- Floor of a pipetting chamber: it locates six labware carriers and a waste bin, and holds a 200 ml spill.
- Datum in mm: x from the centre plane, y back from the frame's front face.
- Frame: x ±658, y 0 to 713, eight machined pads. M4 threads at x = -600, 0 and 600, y = 20 and 693; 6 mm dowels at x = -585 and 615, y = 20.
- Carriers: two 6 mm pins each, 6 high, at y = 128 and 512; x = -427.5 and every 135 from there.
- Bin: foot 125.8 x 315.8, centre (420, 320), lifts out.
- Electronics wall: foam strip across, y 645 to 655. Behind it, a cable grommet for a 22 mm hole at (-60, 670) and an M4 earth screw at (-500, 665).
- Load: eight tips pressed down at 20 N, 160 N together.
- 15 to 30 °C, UV, 70% ethanol.
- 150 a year.

Every plate's position depends on this part, so its dowel hole and slot and the twelve carrier pin holes are cut in one set-up. It is precision plate of aluminium 6061-T6, milled and anodised, 1314 x 709 mm, with 1 mm to the frame at each side.

- **Thickness:** 10 mm takes in the 8 mm grooved half of each carrier pin and leaves 6 mm under the gutter.
- **Dowels:** a round hole at the left, a slot along x at the right. Over 1200 mm and 15 K, aluminium grows about 0.2 mm more than a steel frame; the slot is 3 mm longer than its width.
- **Gutter:** 18 mm wide and 4 mm deep, round carriers and bin. Its area of 66 700 mm² holds 267 ml with the deck level. It ends 5 mm ahead of the foam, so the spill stays away from the electronics. The twelve carrier pin holes go right through inside the gutter, and liquid would seep down past grooved pins alone, so each pin is pressed in with epoxy round the 10 mm that sits in the deck. Epoxy on the 6 mm above is wiped off before it sets, so that the carriers still fit.
- **Bin seat:** a pocket 127.5 x 317.5 mm, 5 mm deep, keeps the bin in place with about 0.6 mm of play on each side.
- **Screws:** six 5.5 mm holes for M4.
- **Earth:** anodising insulates, and on the earth screw's seat it could leave the deck without a sound earth. So the M4 thread and a 12 mm circle round it on the top face are masked before anodising and stay bare. The circle begins 4 mm behind the foam, away from the spill.

The model, in FreeCAD:

```python
"""Deck.

The model's origin is the centre of the top face, 356.5 mm behind the frame's front face.
The y constants count from the cabinet's front, 30 mm ahead of the frame's front face.
"""

import FreeCAD as App
import Part
from FreeCAD import Vector


def spots(xs, ys, zs):
    return [Vector(x, y, z) for x in xs for y in ys for z in zs]


def pair(half, middle=0):
    return [middle - half, middle + half]


def within(frames, places):
    return [frame + place for frame in frames for place in places]


WIDTH = 1420
DEPTH = 745
SURROUND_T = 12
HALF = WIDTH / 2
TUBE = 40
TUBE_DEEP = 60
SHEET_T = 2
FRAME_X = HALF - SURROUND_T
FRAME_Y = (30, DEPTH - SHEET_T)
INNER_X = FRAME_X - TUBE
MID_Y = sum(FRAME_Y) / 2
FRAME_D = FRAME_Y[1] - FRAME_Y[0]
LONG_Y = pair((FRAME_D - TUBE) / 2, MID_Y)
SILL_Z = 200
TRAY_Y = FRAME_Y[1] - TUBE_DEEP
MAIN_AT = Vector(-60, TRAY_Y + 8, 400)
DECK_DUCT_D = 22
DECK_T = 10
DECK_W = 2 * INNER_X - 2
DECK_D = FRAME_D - 4
PAD = (50, 24, 6)
DECK_Z, ARM_Y = SILL_Z + PAD[2] + DECK_T, 350
DECK_AT, DECK_DUCT = Vector(0, MID_Y, DECK_Z), Vector(MAIN_AT.x, TRAY_Y + 17, DECK_Z)
DOWEL_PADS = spots(pair(600), LONG_Y[:1], [SILL_Z])
DECK_PADS = [Vector(0, LONG_Y[0], SILL_Z), *spots((-600, 0, 600), LONG_Y[1:], [SILL_Z])]
PAD_SCREW, PAD_DOWEL = spots((0, 15), [0], [PAD[2] + DECK_T])
DECK_SCREWS, DECK_DOWELS = within(DOWEL_PADS + DECK_PADS, [PAD_SCREW]), within(DOWEL_PADS, [PAD_DOWEL])
EARTH_SCREWS = [Vector(-500, TRAY_Y + 12, DECK_Z)]
GUTTER_X, GUTTER_Y, GUTTER_W, GUTTER_DEEP = DECK_W / 2 - 7, (62, TRAY_Y - 13), 18, 4  # holds 270 ml
TRACK = 135
PIN_D = 6
PIN_Y = 192
PIN_SLOT = 3
CARRIERS = spots([TRACK * k - 427.5 for k in range(6)], [ARM_Y], [DECK_Z])
DECK_PINS = within(CARRIERS, spots([0], pair(PIN_Y), [0]))
BIN = (130, 320, 80)
BIN_R = 6
BIN_SEAT = 5
BIN_AT = Vector(420, ARM_Y, DECK_Z - BIN_SEAT + BIN[2])


def holes(places, d, depth, origin=Vector()):
    """Holes down from each place; origin is where the piece stands among these places."""
    return [Part.makeCylinder(d / 2, depth, place - origin - Vector(0, 0, depth)) for place in places]


def patch(us, vs, radius, depth):
    """Block with rounded corners, from z = 0 down."""
    block = Part.makeBox(us[1] - us[0], vs[1] - vs[0], depth, Vector(us[0], vs[0], -depth))
    return block.makeFillet(radius, [e for e in block.Edges if e.BoundBox.ZLength > depth / 2])


def slot(centre, length, d, depth):
    """Slot along x, from the centre's height down; length is between the arc centres."""
    h, r = length / 2, d / 2
    a, b = centre + Vector(-h, -r, 0), centre + Vector(h, -r, 0)
    c, e = centre + Vector(h, r, 0), centre + Vector(-h, r, 0)
    wire = Part.Wire([
        Part.LineSegment(a, b).toShape(),
        Part.Arc(b, centre + Vector(h + r, 0, 0), c).toShape(),
        Part.LineSegment(c, e).toShape(),
        Part.Arc(e, centre + Vector(-h - r, 0, 0), a).toShape(),
    ])
    return Part.Face(wire).extrude(Vector(0, 0, -depth))


deck = patch(pair(DECK_W / 2), pair(DECK_D / 2), 10, DECK_T)
deck = deck.cut(slot(DECK_DOWELS[1] - DECK_AT, PIN_SLOT, PIN_D + 0.03, DECK_T))

outer, inner = [
    patch(pair(GUTTER_X - inset), (GUTTER_Y[0] - MID_Y + inset, GUTTER_Y[1] - MID_Y - inset), 30 - inset, GUTTER_DEEP)
    for inset in (0, GUTTER_W)
]
deck = deck.cut(outer.cut(inner))

deck = deck.cut(patch(pair(BIN[0] / 2 - 1.25, BIN_AT.x), pair(BIN[1] / 2 - 1.25, ARM_Y - MID_Y), BIN_R, BIN_SEAT))

deck = deck.cut(
    holes(DECK_SCREWS, 5.5, DECK_T, DECK_AT)
    + holes(EARTH_SCREWS, 4, DECK_T, DECK_AT)  # M4; the thread and a 12 mm circle round it are masked from anodising
    + holes(DECK_PINS + DECK_DOWELS[:1], PIN_D, DECK_T, DECK_AT)  # the carrier pins are sealed in with epoxy
    + holes([DECK_DUCT], DECK_DUCT_D, DECK_T, DECK_AT)
)

result = deck
Part.show(result)
```
